This insert passes a gearmotor's torque into the plastic drive wheel of a robotic mower, up to 5 N m in both directions. The shaft is 10 mm across with one flat that leaves 8 mm; its seat runs 24.5 mm outward from a 20 mm washer on the shaft's shoulder, and there an M8 nut with a 24 mm washer clamps the insert. The wheel's plastic boss, 25 mm across at its inner end, is moulded round it. It works outdoors in wet grass, and 20,000 are needed a year.

Torque on a single flat presses hardest at the flat's edge. Over 24 mm of engagement and half the flat's 8 mm width, 5 N m gives about 5,000 / (24 × 4² / 3) = 39 MPa, reversing. Plastic would wear and creep under that and under the nut, so the insert is metal, and stainless because it stays wet.

Its length is 25 mm, half a millimetre more than the shaft's seat. The nut therefore clamps the insert, not the shaft's step.

Outside it is a hexagon, 17 mm across flats with 1 mm corner radii. Six faces spread the torque to about 5 MPa in the plastic, and at least 2.8 mm of boss remains over the corners. The wall round the bore is 3.5 mm.

The section is the same from end to end, which suits pressing from powder: the D-shaped bore, with 0.06 mm of play, comes out finished and needs no broaching. A lead-in 0.5 mm deep at one end helps it onto the shaft.

CAD program (build123d, mm):

```python
"""Wheel hub. Moulded into the wheel. It takes the shaft's torque on its whole length, and the nut's clamp.

z runs outward along the shaft from the wheel's inner face; the insert meets the washer on the shaft's shoulder at z = 14."""

import math
from build123d import *

HULL = 3.5  # thickness of the wheel's web, whose inner face lies at WEB_AT
DRAFT = 1.5
CORE_DRAFT = 0.6  # degrees, like DRAFT; this insert uses neither default
WEB_AT = 35.5
HUB_AT = 14
AXLE_SEAT_D = 10
AXLE_FLAT = 8
WHEEL_HUB_FLATS = 17
AXLE_PLAY = 0.06


def tan(degrees):
    return math.tan(math.radians(degrees))


def polar(radius, count, start=0):
    return [(radius * math.cos(a), radius * math.sin(a)) for a in (math.radians(start + 360 * k / count) for k in range(count))]


def rect(wide, long, radius, x=0, y=0):
    return [(x + sx * wide / 2, y + sy * long / 2, radius) for sx, sy in ((1, -1), (1, 1), (-1, 1), (-1, -1))]


def grown(corners, out):
    """An anticlockwise outline moved outward; its round corners keep their centres."""
    points, result = [Vector(x, y) for x, y, _ in corners], []
    for k, (x, y, radius) in enumerate(corners):
        into, away = (points[k] - points[k - 1]).normalized(), (points[(k + 1) % len(points)] - points[k]).normalized()
        shift = (into + away).cross(Vector(0, 0, 1)) * (out / (1 + into.dot(away)))
        result.append((x + shift.X, y + shift.Y, radius and max(radius + out * math.copysign(1, into.cross(away).Z), 0.3)))
    return result


def loop(corners, z=0):
    """The wire through corners (x, y, radius) at height z."""
    points, turns, edges = [Vector(x, y, z) for x, y, _ in corners], [], []
    for k, (point, (_, _, radius)) in enumerate(zip(points, corners)):
        back, on = (points[k - 1] - point).normalized(), (points[(k + 1) % len(points)] - point).normalized()
        half = math.radians(back.get_angle(on)) / 2
        reach = radius / math.tan(half)
        turns.append((point + back * reach, point + (back + on).normalized() * (radius / math.sin(half) - radius), point + on * reach))
    for turn, following, corner in zip(turns, turns[1:] + turns[:1], corners):
        edges += [Edge.make_three_point_arc(*turn)] if corner[2] else []
        edges.append(Edge.make_line(turn[2], following[0]))
    return Wire(edges)


def prism(corners, z0, z1, out=0, draft=DRAFT):
    """A drafted extrusion: true to the outline at z0, narrowing toward z1 (widening, if draft is negative)."""
    return Solid.make_loft([loop(grown(corners, out), z0), loop(grown(corners, out - abs(z1 - z0) * tan(draft)), z1)], ruled=True)


def peg(d, z0, z1, at=(0, 0), draft=CORE_DRAFT):
    """A drafted round: d across at z0, narrowing toward z1 (widening, if draft is negative)."""
    base, high = Plane((*at, z0), x_dir=(1, 0, 0), z_dir=(0, 0, z1 - z0)), abs(z1 - z0)
    return Solid.make_cone(d / 2, d / 2 - high * tan(draft), high, base) if draft else Solid.make_cylinder(d / 2, high, base)


def flatted(d, thick, z0, z1, draft=0):
    """A round with one flat, toward +x."""
    return peg(d, z0, z1, draft=draft) - prism(rect(d, 2 * d, 0, thick), z0, z1, draft=-draft)


def wheel_hub_blank():
    hexagon = [(x, y, 1) for x, y in polar(WHEEL_HUB_FLATS / math.sqrt(3), 6)]
    return Solid.extrude(Face(loop(hexagon, HUB_AT)), (0, 0, WEB_AT + HULL - HUB_AT))


def wheel_hub_bore(z0, z1, play=AXLE_PLAY):
    return flatted(AXLE_SEAT_D + play, AXLE_FLAT + play, z0, z1)


with BuildPart() as hub:
    add(wheel_hub_blank())
    add(wheel_hub_bore(HUB_AT, WEB_AT + HULL), mode=Mode.SUBTRACT)
    add(flatted(AXLE_SEAT_D + AXLE_PLAY + 1.3, AXLE_FLAT + AXLE_PLAY + 1.3, HUB_AT, HUB_AT + 0.5, 45), mode=Mode.SUBTRACT)  # lead-in

result = hub.part
```
